A welded machine frame carries a granite slab on levelling posts, and this cross-member takes the posts' load to the frame's two side tubes. The side tubes are 40 mm high and their inner faces stand 760 mm apart; M20 posts pass down through the member on its centre line, at mid-length and 320 mm to either side, into 60 mm square threaded pads welded beneath. At worst the middle post brings 2.6 kN, or the two outer ones 1.7 kN each. The slab hangs 15 mm above the side tubes' tops, and a controller slides through 4.5 mm below their undersides. It passes under only the front one of each machine's two members, between the outer pads; that member has no middle post or pad. We need 24 a year.

The slab above and the controller below leave less than 60 mm of height, so the member has to be low and wide. A 120 × 40 × 4 mm tube laid flat lines up with the side tubes and gives the 60 mm pads a broad seat.

S235 welds readily, and the piece needs only a saw cut to 760 mm and three drilled holes. The 25 mm holes go through both walls and clear the M20 posts by 2.5 mm all round, so the threaded pads alone decide where the posts stand.

The middle hole is the weakest section. Taken as simply supported, the moment is 2600 × 760 / 4 = 494 N m. With the hole removed the section modulus is about 13 cm³, which gives 38 MPa. The sag is about 0.35 mm, less with welded ends, and the posts' levelling takes it out.

The model, in FreeCAD:

```python
"""Bearer."""

import FreeCAD as App
import Part
from FreeCAD import Vector

FRAME_W = 1000
TUBE, TUBE_R = 120, 6
TUBE_WALL = 4
RING_H = 40
CROSS_L = FRAME_W - 2 * TUBE
JACK_X = 320
JACK_HOLE = 25


def row(count, pitch, middle=0):
    return [middle + (k - (count - 1) / 2) * pitch for k in range(count)]


def rounded_bar(width, height, radius, length):
    """A bar along x, centred on the origin, with its long edges rounded."""
    bar = Part.makeBox(length, width, height, Vector(-length / 2, -width / 2, -height / 2))
    long_edges = [e for e in bar.Edges if e.BoundBox.XLength > length / 2]
    return bar.makeFillet(radius, long_edges)


def tube(height, length):
    outer = rounded_bar(TUBE, height, TUBE_R, length)
    # the bore runs out past both ends
    bore = rounded_bar(TUBE - 2 * TUBE_WALL, height - 2 * TUBE_WALL, TUBE_R - TUBE_WALL, length + 20)
    return outer.cut(bore)


def make_bearer():
    bearer = tube(RING_H, CROSS_L)
    holes = [Part.makeCylinder(JACK_HOLE / 2, 2 * RING_H, Vector(x, 0, -RING_H)) for x in row(3, JACK_X)]
    return bearer.cut(holes)


result = make_bearer()
Part.show(result)
```
